This cover closes the waste-water tank of a cleaning robot and carries its controls: a 7-inch screen, a light bar, and buttons and a dial with M16, M12 and M22 barrels. From the floor under the drive axle (x right, y forward, z up, mm), it lies in a trough 396 mm wide with its floor at z 616, over a 220 × 230 mm mouth centred at y −15, whose soft seal stands 16 mm high. Two hinges turn about y 203, z 713.5 and take M6 screws at x ±60, z 662 and 696, from the lid's front face at y 199; it opens 110°, and a latch on the left shoulder, which turns about x −214, y −72, presses it down with a tongue whose underside is at z 652. Its cables come in through the front face at x 0, z 676, in a grommet that takes a 25 mm hole. Suction of 11.8 kPa pulls on the mouth with 600 N. Splashes and cleaners' elbows are normal, and 300 are built each year.

The controls need depth behind them and a dry space, so the lid is a hollow box with a top and a bottom skin. Rotational moulding gives that in one piece, in HDPE with a 4 mm wall.

It is 390 mm wide, which leaves 3 mm a side in the trough, and its underside stands 3 mm over the trough's floor. The edges of the curved top skin are rounded to 5 mm, and the long lower edges to 14 mm. The front face's lower edge and its two uprights are rounded to 5 mm too. If they were sharp, powder would bridge the mould's corner and leave pores.

A hatch of 340 × 190 mm in the underside lets a hand reach nuts and plugs. Round it lies a recess 10 mm deep, the seat for a stiff cover plate. The plate, not the moulded skin, then bears on the tank's seal and takes the 600 N.

On top a plinth tilts the screen 18° toward a person behind the machine. Buttons and dial sit on small flats cut into the curve, so their nuts clamp squarely. The hinge screws go in from inside, through the screen's opening, so no head shows.

The model, in build123d:

```python
"""Lid."""

import functools
import math
from bisect import bisect
from itertools import accumulate
from build123d import *

SIDES = (-1, 1)
X, Y, Z = Vector(1, 0, 0), Vector(0, 1, 0), Vector(0, 0, 1)
CUT = Mode.SUBTRACT
RIVET = {3: (5, 15, 5.5), 6: (9, 23, 6.5)}  # closed rivet nuts M3 and M6: hole, length, and depth at which the thread begins
BASE_Z1 = 390
TOP_Z = 715
TOP_POWERS = (4, 3.4)
TOP_ROWS = [(440, 314, -246, 626, 222, 363), (500, 308, -244, 617, 210, 352), (548, 301, -242, 604, 214, 335), (580, 294, -240, 592, 234, 318), (604, 286, -237, 580, 258, 305), (620, 279, -231, 571, 276, 296),
            (638, 267, -213, 558, 284, 284), (658, 249, -172, 539, 264, 266), (678, 225, -84, 506, 206, 240), (696, 195, 2, 452, 148, 200), (707, 162, 56, 394, 116, 150), (712, 128, 104, 350, 94, 112), (TOP_Z, 68, 196, 300, 44, 54), (715.6, 20, 236, 270, 15, 16)]
TANK_Z0 = BASE_Z1
TANK_Z1 = 616
TANK_ROWS = [(378, 286, -218, 598, 192, 336), (TANK_Z0, 303, -235, 615, 208, 353), (400, 311, -243, 623, 216, 361), (414, 314, -245, 626, 220, 364), *TOP_ROWS]  # the lid keeps only what lies above z 619
HOLLOW_AT = (-204, -84, 652)
HOLLOW = (46, 76, 14)
POCKET_DRAFT = 30
MOUTH_Y = -15
HOOD_REAR = 207
LOOM_Z = 676
LOOM_D = 25
LID_WALL = 4
LID_HALF = 195
LID_GAP = 3
LID_CORNER = 14
LID_EDGE = 5
LID_FRONT = 199
LID_Z0 = TANK_Z1 + LID_GAP
SCREEN_AT = (-14, 701)
SCREEN_TILT = 18
BEZEL = (184, 116, 8)
PLINTH_TOP = 719.2  # a land on the upper edge of the screen's plinth, on which the lid lies to be routed
SCREEN_BACK, BEZEL_SCREWS = (140, 76, 6), [(sx * 87, sy * 40) for sx in SIDES for sy in SIDES]
LENS_HALF = 158
LENS_W = 22
LENS_ARCH = 1600
LENS_AT = (-196, 641.5)
LENS_TILT = 34
LED_SCREW_X = 130
STOP_AT = (-138, 12)
START_AT = (-138, -46)
JOG_AT = (150, -18)
SEAT_DEPTH = 1
LID_HINGE_X = 60
LEAF_HOLES = {1: [(-21, 672), (21, 672)], -1: [(0, 696), (0, 662)]}
HATCH = (340, 190, 12)
COVER = (352, 276, 16)
COVER_HOLES = (146, 118)
LID_RECESS = 10


def aim(at, way, across=None):
    """A place whose z axis points the given way."""
    return Location(Plane(origin=at, x_dir=across, z_dir=way))


def slab(x, y, z, r=0, along=Axis.Z, mode=Mode.ADD, ends=0):
    """A block between two x, two y and two z; its edges along one axis (None: all) rounded, and the rims of its ends."""
    body = Solid.make_box(abs(x[1] - x[0]), abs(y[1] - y[0]), abs(z[1] - z[0]), Plane((min(x), min(y), min(z))))
    body = body.fillet(r, body.edges().filter_by(along) if along else body.edges()) if r else body
    add(body.fillet(ends, body.faces().filter_by(along).edges()) if ends else body, mode=mode)


def window(plane, w, h, r, depth, at=(0, 0), mode=CUT, draft=0):
    """A rounded rectangle, extruded from the plane."""
    with BuildSketch(plane) as sketch, Locations(at):
        RectangleRounded(w, h, r) if 2 * r < min(w, h) else SlotOverall(max(w, h), min(w, h), rotation=90 * (h > w))
    extrude(sketch.sketch, depth, dir=plane.z_dir, taper=draft, mode=mode)


def corners_of(x, y, z=0):
    return [(sx * x, sy * y, z) for sx in SIDES for sy in SIDES]


def ring(z, half, rear, front, back, nose, powers, count=28):
    """Points round a plan outline with superelliptic corners; they crowd where it turns."""
    turns = [(math.sin(k * math.pi / 240), max(math.cos(k * math.pi / 240), 0) * (k < 120)) for k in range(121)]
    fine = [Vector(half * s ** (2 / powers[0]), rear + back * (1 - c ** (2 / powers[0])), z) for s, c in turns]
    fine += [Vector(half * s ** (2 / powers[1]), front - nose * (1 - c ** (2 / powers[1])), z) for s, c in turns[::-1]]
    ways = [math.atan2((b - a).Y, (b - a).X) for a, b in zip(fine, fine[1:])]
    run = [0, *accumulate((b - a).length + 0.3 * half * abs(ways[min(k + 1, len(ways) - 1)] - ways[max(k - 1, 0)]) / 2 for k, (a, b) in enumerate(zip(fine, fine[1:])))]
    spots = [(bisect(run, s := run[-1] * k / count) - 1, s) for k in range(1, count)]
    right = [fine[i] + (fine[i + 1] - fine[i]) * ((s - run[i]) / (run[i + 1] - run[i])) for i, s in spots]
    return [fine[0], *right, fine[-1], *(Vector(-p.X, p.Y, z) for p in right[::-1])]


def eased(rows, count):
    """More rows, on curves that pass through the given ones and never overshoot them."""
    steps = [math.hypot(b[0] - a[0], max(abs(v - u) for u, v in zip(a[1:4], b[1:4]))) ** 0.7 for a, b in zip(rows, rows[1:])]
    rates = [[(v - u) / h for u, v in zip(a, b)] for a, b, h in zip(rows, rows[1:], steps)]
    slopes = [rates[0], *([2 * p * q / (p + q) if p * q > 0 else 0 for p, q in zip(a, b)] for a, b in zip(rates, rates[1:])), rates[-1]]
    starts, out = [0, *accumulate(steps)], []
    for i in range(count):
        k = min(bisect(starts, s := i * starts[-1] / (count - 1)), len(steps)) - 1
        t, h = (s - starts[k]) / steps[k], steps[k]
        out.append([(1 + 2 * t) * (1 - t) ** 2 * a + t * (1 - t) ** 2 * h * p + t * t * (3 - 2 * t) * b + t * t * (t - 1) * h * q for a, b, p, q in zip(rows[k], rows[k + 1], slopes[k], slopes[k + 1])])
    return out


def sculpted(rows, powers, wall, count, around=28):
    """A smooth body through plan outlines, flat above and below; with wall, the room inside it."""
    rings = [ring(*row, powers, around) for row in eased(rows, count)]
    wires = []
    for k, points in enumerate(rings):
        below, above = rings[max(k - 1, 0)], rings[min(k + 1, count - 1)]
        outward = [(points[(i + 1) % len(points)] - points[i - 1]).cross(above[i] - below[i]).normalized() for i in range(len(points))]
        moved = [p - n * wall for p, n in zip(points, outward)]
        if k in (0, count - 1):
            moved = [Vector(p.X, p.Y, points[0].Z + (-wall if k else wall)) for p in moved]
        wires.append(Wire([Edge.make_spline(moved, periodic=True, parameters=list(range(len(moved) + 1)))]))
    return Solid.make_loft(wires)


def on_skin(body, start, way, across=None):
    """The place, facing outward, where a line from outside first meets a body."""
    point, normal = min(body.find_intersection_points(Axis(start, way)), key=lambda hit: (hit[0] - Vector(start)).length)
    return aim(point, normal if normal.dot(way) < 0 else -normal, across and across - normal * across.dot(normal))


def seat(at, d, w):
    """A shallow dish with a flat floor in a curved skin."""
    add(at * Solid.make_cone(d / 2 + w / 6, d / 2 + w / 6 + 12, 4, Plane.XY.offset(-w)), mode=CUT)


def sharp_rim(part):
    """The edges along which a part's lofted skin meets other faces."""
    skins = part.faces().filter_by(GeomType.BSPLINE)
    others = [edge for face in part.faces() if face not in skins for edge in face.edges()]
    return [edge for edge in skins.edges() if edge in others]


def drill_wall(holes, wall):
    add([Solid.make_cylinder(d / 2, wall + 6, Plane(origin=Vector(at) - way * 3, z_dir=way)) for d, at, way in holes], mode=CUT)


@functools.cache
def top_skin(w):
    return sculpted(TANK_ROWS, TOP_POWERS, w, 60, 36)


def pocket(floor, size, root, w):
    """A recess with sloping sides over a floor of that width, length and corner radius."""
    grow = w * math.tan(math.radians(45 - POCKET_DRAFT / 2))
    with BuildPart() as cutter:
        window(Plane.XY.offset(-w), size[0] + 2 * grow, size[1] + 2 * grow, size[2] + grow, 50, mode=Mode.ADD, draft=-POCKET_DRAFT)
        fillet(cutter.edges().group_by(Axis.Z)[0], root + w)
    add(floor * cutter.part, mode=CUT)


def lid_hinge_screws(way):
    """On the lid's front face (way -1). Way 1 is for the machine's hood, in front of the lid, and isn't used here."""
    return [(s * LID_HINGE_X + x, HOOD_REAR if way > 0 else LID_FRONT, z) for s in SIDES for x, z in LEAF_HOLES[way]]


SCREEN_PLANE = Plane(origin=(0, *SCREEN_AT), x_dir=X, z_dir=(0, -math.sin(math.radians(SCREEN_TILT)), math.cos(math.radians(SCREEN_TILT))))
LENS_PLANE = Plane(origin=(0, *LENS_AT), x_dir=X, z_dir=Z.rotate(Axis.X, LENS_TILT))
LENS_PLACE = Location(LENS_PLANE)


def arched(x):
    """A point on the light bar's arc."""
    return (x, math.sqrt(LENS_ARCH ** 2 - x * x) - LENS_ARCH, 0)


def arc_slot(half, width):
    with BuildSketch() as slot:
        SlotArc(Edge.make_three_point_arc(arched(width / 2 - half), arched(0), arched(half - width / 2)), width)
    return slot.sketch


@functools.cache
def lid_skin(w):
    with BuildPart() as skin:
        add(top_skin(w))
        slab((w - LID_HALF, LID_HALF - w), (-300, LID_FRONT - w), (LID_Z0 + w, 800), LID_CORNER - w, Axis.Y, Mode.INTERSECT)
        fillet([*sharp_rim(skin.part), *skin.faces().sort_by(Axis.Y)[-1].edges()], LID_EDGE - w)  # with the front face's lower edge and uprights, where powder would bridge a sharp corner
        window(Plane.XY.offset(LID_Z0 + w), COVER[0] + 8 + 1.6 * w, COVER[1] + 8 + 1.6 * w, COVER[2] + 4 + 0.8 * w, LID_RECESS, at=(0, MOUTH_Y), draft=10)  # seat of the cover
        fillet(skin.faces().sort_by_distance((0, MOUTH_Y, LID_Z0 + LID_RECESS + w))[0].edges(), 1 + w)
        with BuildSketch(SCREEN_PLANE.offset(-w)) as plinth:
            RectangleRounded(BEZEL[0] + 14 - w, BEZEL[1] + 10 - w, 14 - w / 2)
        extrude(plinth.sketch, -26, taper=-38)
        slab((-300, 300), (-300, 300), (PLINTH_TOP - w, 800), mode=CUT)
        loft([LENS_PLANE.offset(up - w) * arc_slot(LENS_HALF + grow, LENS_W + 2 * grow) for up in (0, 12) for grow in [0.5 + 0.4 * w + up]], ruled=True, mode=CUT)  # the light bar's channel
        for place, d in ((STOP_PLACE, 24), (START_PLACE, 18), (JOG_PLACE, 30)):
            seat(place, d, w)
        pocket(Pos(HOLLOW_AT), HOLLOW, 3, w)
    return skin.part


def on_plane(plane, x, y=0):
    return (Location(plane) if isinstance(plane, Plane) else plane) * Pos(x, y)


BEZEL_PLACES = [on_plane(SCREEN_PLANE, *p) for p in BEZEL_SCREWS]
LED_PLACES = [LENS_PLACE * Pos(arched(s * LED_SCREW_X)) for s in SIDES]
STOP_PLACE, START_PLACE, JOG_PLACE = (on_skin(top_skin(0), (*p, 900), -Z, X) * Pos(0, 0, -SEAT_DEPTH) for p in (STOP_AT, START_AT, JOG_AT))
LID_INSERTS = BEZEL_PLACES + LED_PLACES
COVER_SCREWS = [(x, MOUTH_Y + y, z) for x, y, z in corners_of(*COVER_HOLES, LID_Z0 + LID_RECESS)]


def lid_holes():
    places = [*((RIVET[3][0], at) for at in LID_INSERTS), (8, LENS_PLACE), (16, STOP_PLACE), (12, START_PLACE), (22, JOG_PLACE)]
    return [*((d, at.position, -Plane(at).z_dir) for d, at in places), *((8, p, -Y) for p in lid_hinge_screws(-1)), *((RIVET[6][0], p, Z) for p in COVER_SCREWS), (LOOM_D, (0, LID_FRONT, LOOM_Z), -Y)]


with BuildPart() as lid:
    add(lid_skin(0))
    add(lid_skin(LID_WALL), mode=CUT)
    window(SCREEN_PLANE.offset(-8), *SCREEN_BACK, 10)
    window(Plane.XY.offset(LID_Z0), *HATCH, LID_RECESS + LID_WALL + 1, at=(0, MOUTH_Y))
    drill_wall(lid_holes(), LID_WALL)

result = lid.part
```
